- Purpose: a guard under a baler model that keeps the swinging needle yoke from being knocked. Two are fitted, one toward each side.
- Datum: a hole in the case's underside, 2.1 mm across and 4.4 mm deep, opening downward.
- A second seat of the same depth is 57.0 mm behind. It is a slot 2.2 mm wide that lets a leg sit up to 0.65 mm to either side, fore and aft.
- The yoke turns about a point 28.2 mm behind the datum and 12.7 mm above the underside. Its crossbar passes through the guard's plane and sweeps out to 28.1 mm from that point.
- Load: a 10 N finger, sideways, at the lowest point.
- Room air, no weather.
- 20,000 a year.

A bent wire does this with no die: 2 mm mild steel, painted, with both ends glued 4.2 mm deep in the case.

The shape follows the yoke. The main arc has a 31.6 mm radius, centred within 0.6 mm of the yoke's pivot, and runs through 126 degrees. Its inside is at 30.6 mm, so the crossbar clears it by about 2 mm. At each end a 3 mm radius bend of 27 degrees turns the wire upright into a straight leg of 5 mm. The three bends add up to 180 degrees, so the legs are parallel and slide into their seats together.

Bent wire springs back, and the spacing of the legs will vary. The rear slot takes that up, so the wire needn't be forced.

The wire's centre line reaches 19.4 mm below the case. A sideways 10 N gives each leg about 97 N mm, or 124 MPa in bending, against a yield of 235 MPa.

CAD program (FreeCAD, mm):

```python
"""Hoop. Needle guard of steel wire, drawn about its lowest point."""

from math import cos, radians, sin
import FreeCAD as App
import Part
from FreeCAD import Vector

PLAY = 0.2
BOTTOM = 8
HOOP_Z = -11.4
HOOP_R = 31.6
HOOP_BEND = 3
HOOP_ANGLE = 63
HOOP_WIRE = 2
HOOP_HALF = (HOOP_R - HOOP_BEND) * sin(radians(HOOP_ANGLE)) + HOOP_BEND
HOOP_SEAT = 4.4
HOOP_TOP = BOTTOM + HOOP_SEAT - PLAY
HOOP_LEG = HOOP_TOP - (HOOP_Z + HOOP_R - (HOOP_R - HOOP_BEND) * cos(radians(HOOP_ANGLE)))


def polar(r, angle, centre):
    return centre + Vector(r * cos(radians(angle)), 0, r * sin(radians(angle)))


top = HOOP_TOP - HOOP_Z
start = Vector(-HOOP_HALF, 0, top)
at, heading = Vector(-HOOP_HALF, 0, top - HOOP_LEG), -90
edges = [Part.LineSegment(start, at).toShape()]
for r, angle in [(HOOP_BEND, 90 - HOOP_ANGLE), (HOOP_R, 2 * HOOP_ANGLE), (HOOP_BEND, 90 - HOOP_ANGLE)]:
    centre = polar(r, heading + 90, at)
    middle = polar(r, heading - 90 + angle / 2, centre)
    heading += angle
    end = polar(r, heading - 90, centre)
    edges.append(Part.Arc(at, middle, end).toShape())
    at = end
edges.append(Part.LineSegment(at, Vector(HOOP_HALF, 0, top)).toShape())
path = Part.Wire(edges)

profile = Part.Wire([Part.Circle(start, Vector(0, 0, -1), HOOP_WIRE / 2).toShape()])
result = path.makePipeShell([profile], True, False)
Part.show(result)
```
